- Closes the rear of a sheet-steel control console on top of a vehicle; 40 a year.
- Datum: the console's foot, on the centreline.
- The console's shell, of 1.9 mm sheet, is 574 mm wide at the foot and 486 mm at the top, 277 mm up. Its upper corners are rounded to 4.4 mm outside. The part covers the shell's end flush.
- The space below holds lead-acid batteries. Charging gas rises into the console and must leave here through at least 50 cm².
- Mast plates stand 8 mm behind the console, up to 232 mm and again from 272 mm. Between them there is at least 27 mm of free air. The lower plate has three windows: one in the middle, up to 47 mm, and two above it, up to 192 mm.
- Visible painted surface, indoors. No load beyond handling.

The gas gathers at the top, and the highest free air behind the console is a band 40 mm high between two mast plates. That places the vents: two rows of three slots, which together span 236 to 264 mm above the foot. These leave a layer of 11 mm under the console's top; lower slots would leave more gas trapped above them.

Each slot is 120 × 8 mm. Six of them open 57 cm², and the sheet between them stays stiff.

The part is a flat blank of 1.9 mm S235, the same sheet as the shell, so both take the weld's heat alike. Its outline follows the shell's taper and rounded corners, and the seam can be welded and ground smooth before painting. The lower edge stays 0.5 mm clear of the foot. The laser cuts outline and slots in one go, and no bend is needed.

CAD program (build123d, mm):

```python
"""Console back, drawn flat: x runs across from the centreline, y up from the foot, z out to the rear."""

from build123d import *

SHEET = 1.9
T5 = 4.76
BEND_R = 2.5
CLEAR = {3: 3.4, 4: 4.5, 5: 5.5, 6: 6.6, 8: 9, 10: 11, 12: 13.5, 16: 17.5}  # ISO 273
BODY_H = 1010
TOP_Z = BODY_H - SHEET
LAMP_HOLES = 190
CONSOLE_Z = (TOP_Z + T5, 1290)
CONSOLE_Y = (287, 243)
CONSOLE_H = CONSOLE_Z[1] - CONSOLE_Z[0]
CONSOLE_LAMP_Z = 228
VENT, VENT_Y, VENT_Z = (120, 8), (-150, 0, 150), (240, 260)  # let charging gas out close under the console's top
SIDES = (-1, 1)


def grid(centre, size):
    """The corners of a rectangle of holes; a size of 0 gives a pair."""
    return sorted({(centre[0] + i * size[0] / 2, centre[1] + j * size[1] / 2) for i in SIDES for j in SIDES})


def outline(*points, mode=Mode.ADD):
    turn = sum(a[0] * b[1] - a[1] * b[0] for a, b in zip(points, points[1:] + points[:1]))
    Polygon(*(points if turn > 0 else points[::-1]), align=None, mode=mode)


def holes(d, points):
    with Locations(*points):
        Circle(d / 2, mode=Mode.SUBTRACT)


def lamp_holes(centres):
    return [(CLEAR[4], [p for c in centres for p in grid(c, (LAMP_HOLES, 0))]), (12, list(centres))]


high = CONSOLE_H
lamp = False

with BuildPart() as plate:
    with BuildSketch() as face:
        outline((-CONSOLE_Y[0], 0.5), (CONSOLE_Y[0], 0.5), (CONSOLE_Y[1], high), (-CONSOLE_Y[1], high))
        fillet(face.vertices().group_by(Axis.Y)[-1], BEND_R + SHEET)
        for d, points in lamp_holes([(0, CONSOLE_LAMP_Z)]) if lamp else []:
            holes(d, points)
        if not lamp:
            with Locations(*[(y, z) for y in VENT_Y for z in VENT_Z]):
                SlotOverall(*VENT, mode=Mode.SUBTRACT)
    extrude(amount=SHEET)

result = plate.part
```
